- Two of these, facing each other, drive water and debris up a pool cleaner's suction tube.
- Datum: the tube's vertical axis, at the height of the inlet hole.
- The ASA tube is 55.4 in bore here. Its hole is 10.1 across, with one vertical flat 4.45 from its centre; the boss round it ends 32.5 from the axis.
- Outside, an ASA elbow's socket begins at 32.5: 10.1 across, two flats 8.9 apart, 8.2 deep.
- The jet must point straight up. Each may use about 0.18 l/s from a 2.2 bar supply and pushes back with 2.6 N.
- Debris 20 across must pass between the two.
- Yearly need: 40,000.

The water comes in sideways and has to leave upward, so the jet is a small elbow. Its outlet stands 20 mm from the tube's axis and its body ends at 15.8, which leaves 31.6 mm between the pair.

The outlet's bore is 4 mm: 12.6 mm² at about 14 m/s gives the 0.18 l/s. It rises 16 mm to aim the stream, tapers outside, and opens to 4.3 mm at the mouth by draft. The inlet is 6 mm, to lose less pressure.

With that riser it can't pass through a 10.1 mm hole from outside. It goes in from within the tube, and a 12.4 mm shoulder bears on the inner wall. One flat on the shank lets it sit only upright. The stub outside has two, which aim the elbow.

ASA takes solvent cement on both joints. The mould splits in the plane of the two bores, and a ground pin forms each.

The model, in CadQuery:

```python
"""Venturi jet. An elbow: water comes in along -y and leaves upward. The shoulder bears on the inside of the tube.

The origin is where the axes of the two bores cross, 20 mm from the tube's axis; y points away from that axis, z up."""

import math
import cadquery as cq

FINE_DRAFT = 0.6
THROAT_D = 55
BARB_BORE = 6
VENTURI_Y = 20
VENTURI_BOSS_Y = 32.5
VENTURI_RISE = 16
VENTURI_BORE = 4
STUB_D = 10
STUB_L = 8


def slope(degrees):
    return math.tan(math.radians(degrees))


VENTURI_SEAT_Y, VENTURI_D = THROAT_D / 2 - 1, STUB_D
VENTURI_INLET_L = VENTURI_BOSS_Y - VENTURI_Y + STUB_L

seat, boss = VENTURI_SEAT_Y - VENTURI_Y, VENTURI_BOSS_Y - VENTURI_Y
flat = STUB_D / 2 - 0.6

# The rounded end and the shoulder, as (radius, y) corners
profile = (
    cq.Sketch()
    .polygon([
        (0, -4.2),
        (4.2, -4.2),
        (4.6, seat - 2),
        (VENTURI_D / 2 + 1.2, seat - 1.6),
        (VENTURI_D / 2 + 1.2, seat + 0.4),
        (0, seat + 0.4),
        (0, -4.2),
    ])
    .vertices(cq.selectors.NearestToPointSelector((4.2, -4.2, 0)))
    .fillet(3)
    .reset()
)
body = cq.Workplane("XY").placeSketch(profile).revolve(360, (0, 0, 0), (0, 1, 0))

# An elbow is cemented onto the stub; its two flats aim the elbow. One flat runs on to the shoulder.
flats = (
    cq.Workplane("XY")
    .polyline([
        (-flat, seat),
        (STUB_D, seat),
        (STUB_D, boss),
        (flat, boss),
        (flat, VENTURI_INLET_L),
        (-flat, VENTURI_INLET_L),
    ])
    .close()
    .extrude(STUB_D, both=True)
)
spigot = (
    cq.Workplane("XZ", origin=(0, seat, 0))
    .circle(STUB_D / 2)
    .extrude(-(VENTURI_INLET_L - seat))
    .faces(">Y")
    .chamfer(0.5)
    .intersect(flats)
)

outlet = (
    cq.Workplane("XZ")
    .polyline([(0, 0), (4, 0), (3.8, 6), (VENTURI_BORE / 2 + 1.2, VENTURI_RISE), (0, VENTURI_RISE)])
    .close()
    .revolve(360, (0, 0, 0), (0, 1, 0))
)

# Both bores narrow towards the elbow
inlet_end = -VENTURI_BORE / 2
inlet_bore = (
    cq.Workplane("XY")
    .polyline([
        (0, inlet_end),
        (BARB_BORE / 2 - (VENTURI_INLET_L - inlet_end) * slope(FINE_DRAFT), inlet_end),
        (BARB_BORE / 2, VENTURI_INLET_L),
        (0, VENTURI_INLET_L),
    ])
    .close()
    .revolve(360, (0, 0, 0), (0, 1, 0))
)
outlet_bore = (
    cq.Workplane("XZ")
    .polyline([
        (0, 0),
        (VENTURI_BORE / 2, 0),
        (VENTURI_BORE / 2 + VENTURI_RISE * slope(FINE_DRAFT), VENTURI_RISE),
        (0, VENTURI_RISE),
    ])
    .close()
    .revolve(360, (0, 0, 0), (0, 1, 0))
)

result = body.union(spigot).union(outlet).cut(inlet_bore).cut(outlet_bore)
```
